Closing the underside of a servo, this cover meets a 30.4×13.5 mm housing with 0.9 mm walls at z 1.8 (z up from the cover's outer face, x and y from its middle) and is held by four 1.4 mm screws at x ±13.5, y ±5.05, whose 2.4×0.9 mm heads must not stand proud. Above it are a control board, 12.4×11.2 mm, centred at x −7.9 with its underside at z 6.2, which needs support at its long edges near x −10; a motor at x 5.1 whose rear boss ends at z 2.3; and a grommet flange, 5.5 mm wide, reaching down to z 1.3 just inside the −x wall. Bosses round the screws fill the housing's corners down to z 1.8 and reach 1.6 mm inward from the screws' axes. The housing has two ribs at x 10.1 that end at z 3.2, which can be used to keep an owner from fitting the cover the wrong way round; 100,000 are needed a year, and splashes must stay out.

The cover is a shallow tray of PA6-GF30, injection moulded, with a 0.9 mm floor. Its gate lies in a dimple 0.3 mm deep, so the stub doesn't stand out of the base.

Lips 0.8 mm thick and 0.7 mm high fit inside the housing's walls with 0.05 mm of play; they locate the cover and lap part of the seam. They are cut away beside the motor.

Two posts rise from the lips to z 6.2 and carry about 0.5 mm of each board edge. Turned round, the same posts meet the housing's ribs and hold the cover 3 mm open, which nobody can miss.

A round pad ends 0.3 mm under the motor's boss, so a motor whose glue fails can't sink further. The screw heads lie in recesses 1 mm deep, with 0.8 mm of plastic under them. That leaves a rim of only 0.4 mm at the sides and ends, the cover's weak spot.

The model, in FreeCAD:

```python
"""Bottom cover."""

import math

import FreeCAD as App
import Part
from FreeCAD import Vector

LENGTH = 30.4
WIDTH = 13.5
CORNER_R, EDGE_R, DRAFT = 0.6, 0.2, 0.5
LOW_SEAM_Z = 1.8
SEAM_BREAK = 0.1
WALL, RIB, LIP_H, LIP_PLAY = 0.9, 0.8, 0.7, 0.05  # the lapped seams keep out splashes only
DECK_Z = 14.9
GATE_X, GATE_WELL_D, GATE_WELL_DEPTH, GATE_D = 6.4, 2, 0.3, 0.8  # the gate's stub lies in a dimple of the base
SCREW_HEAD_D = 2.4
SCREW_INSET = 1.7
SCREW_HOLE = 1.6
SCREW_SEAT_Z = 1
SCREWS = [(i * (LENGTH / 2 - SCREW_INSET), j * (WIDTH / 2 - SCREW_INSET)) for i in (-1, 1) for j in (-1, 1)]
OUTPUT_X = -8.5
FINE = 0.3
COARSE = 0.4  # the last mesh carries 40 N at stall
# Gears: module, teeth
MOTOR_PINION = (FINE, 8)
WHEELS = {1: (FINE, 36)}
PINIONS = {3: (COARSE, 8)}
OUTPUT_WHEEL = (COARSE, 27)
END_PLAY = 0.1
LEAD_IN = 0.3


def centres(a, b):
    return a[0] * (a[1] + b[1]) / 2


CENTRE_X = OUTPUT_X + centres(PINIONS[3], OUTPUT_WHEEL)
MOTOR_X = CENTRE_X + centres(MOTOR_PINION, WHEELS[1])
MOTOR_D = 12
MOTOR_L = 12
MOTOR_BOSS_D = 4
MOTOR_BOSS_H = 0.6
BOARD_Z = 6.2
POST_X = -10.1
POST_L = 2
GROMMET_COLLAR = (5.5, 3.4)
FLANGE_L = 0.8


def block(x, y, z, length, width, height):
    """A box centred on x and y, standing on z."""
    return Part.makeBox(length, width, height, Vector(x - length / 2, y - width / 2, z))


def rectangle(x, y, z, length, width):
    """A level rectangular wire centred on x and y."""
    a, b = length / 2, width / 2
    corners = [(-a, -b), (a, -b), (a, b), (-a, b), (-a, -b)]
    return Part.makePolygon([Vector(x + i, y + j, z) for i, j in corners])


def edges_at(part, z):
    return [e for e in part.Edges if all(abs(v.Z - z) < 1e-3 for v in e.Vertexes)]


def room(wall, boss_r):
    """The inside of a case part, between its walls and the corner bosses, which reach this far round their screws."""
    height = LOW_SEAM_Z - WALL
    inside = block(0, 0, WALL, LENGTH - 2 * wall, WIDTH - 2 * wall, height)
    return inside.cut([Part.makeCylinder(boss_r, height, Vector(x, y, WALL)) for x, y in SCREWS])


recess_r, lip_in = SCREW_HEAD_D / 2 + 0.08, WALL + LIP_PLAY + RIB
cover = block(0, 0, 0, LENGTH, WIDTH, LOW_SEAM_Z)
cover = cover.makeFillet(CORNER_R, [e for e in cover.Edges if abs(e.CenterOfMass.z - LOW_SEAM_Z / 2) < 1e-3])
cover = cover.makeFillet(EDGE_R, edges_at(cover, 0))
cover = cover.makeChamfer(SEAM_BREAK, edges_at(cover, LOW_SEAM_Z))
cover = cover.cut([Part.makeCylinder(recess_r, SCREW_SEAT_Z, Vector(x, y, 0)) for x, y in SCREWS])

# Tray, with room for the grommet's flange
flange_room = block(-LENGTH / 2 + WALL + FLANGE_L, 0, WALL, 2 * FLANGE_L, GROMMET_COLLAR[0] + 0.1, LOW_SEAM_Z - WALL)
cover = cover.cut(room(lip_in, recess_r + RIB).fuse(flange_room).removeSplitter())

# Lips, cut away beside the motor; posts under the board; a pad behind the motor
lip_y, corner = WIDTH / 2 - lip_in + RIB / 2, 2 * (SCREW_INSET + SCREW_HOLE / 2 + RIB + LIP_PLAY)
motor_gap = block(MOTOR_X, 0, LOW_SEAM_Z, 0.65 * MOTOR_D, WIDTH, LIP_H)
lips = [block(0, j * lip_y, LOW_SEAM_Z, LENGTH - corner, RIB, LIP_H).cut(motor_gap) for j in (-1, 1)]
lips.append(block(LENGTH / 2 - lip_in + RIB / 2, 0, LOW_SEAM_Z, RIB, WIDTH - corner, LIP_H))
cover = cover.multiFuse(lips).removeSplitter()

post_z = LOW_SEAM_Z + LIP_H
draw_in = 2 * (BOARD_Z - post_z) * math.tan(math.radians(DRAFT))
posts, lead_ins = [], []
for j in (-1, 1):
    foot = rectangle(POST_X, j * lip_y, post_z, POST_L, RIB)
    top = rectangle(POST_X, j * lip_y, BOARD_Z, POST_L - draw_in, RIB - draw_in)
    posts.append(Part.makeLoft([foot, top], True, True))

    y = j * (lip_y + RIB / 2)
    diamond = [(LEAD_IN, 0), (0, LEAD_IN), (-LEAD_IN, 0), (0, -LEAD_IN), (LEAD_IN, 0)]
    profile = Part.makePolygon([Vector(POST_X - POST_L, y + a, BOARD_Z + b) for a, b in diamond])
    lead_ins.append(Part.Face(profile).extrude(Vector(2 * POST_L, 0, 0)))
cover = cover.multiFuse(posts).removeSplitter()
cover = cover.cut(lead_ins)

pad_h = DECK_Z - MOTOR_L - MOTOR_BOSS_H - 3 * END_PLAY - WALL
cover = cover.fuse(Part.makeCylinder(MOTOR_BOSS_D / 2, pad_h, Vector((MOTOR_X + GATE_X) / 2, 0, WALL)))

gate = Vector(GATE_X, 0, 0)
cover = cover.cut(Part.makeCone(GATE_WELL_D / 2, GATE_WELL_D / 2 - GATE_WELL_DEPTH, GATE_WELL_DEPTH, gate))
cover = cover.fuse(Part.makeCylinder(GATE_D / 2, GATE_WELL_DEPTH, gate))
cover = cover.cut([Part.makeCylinder(SCREW_HOLE / 2, LOW_SEAM_Z, Vector(x, y, 0)) for x, y in SCREWS])

result = cover.removeSplitter()
Part.show(result)
```
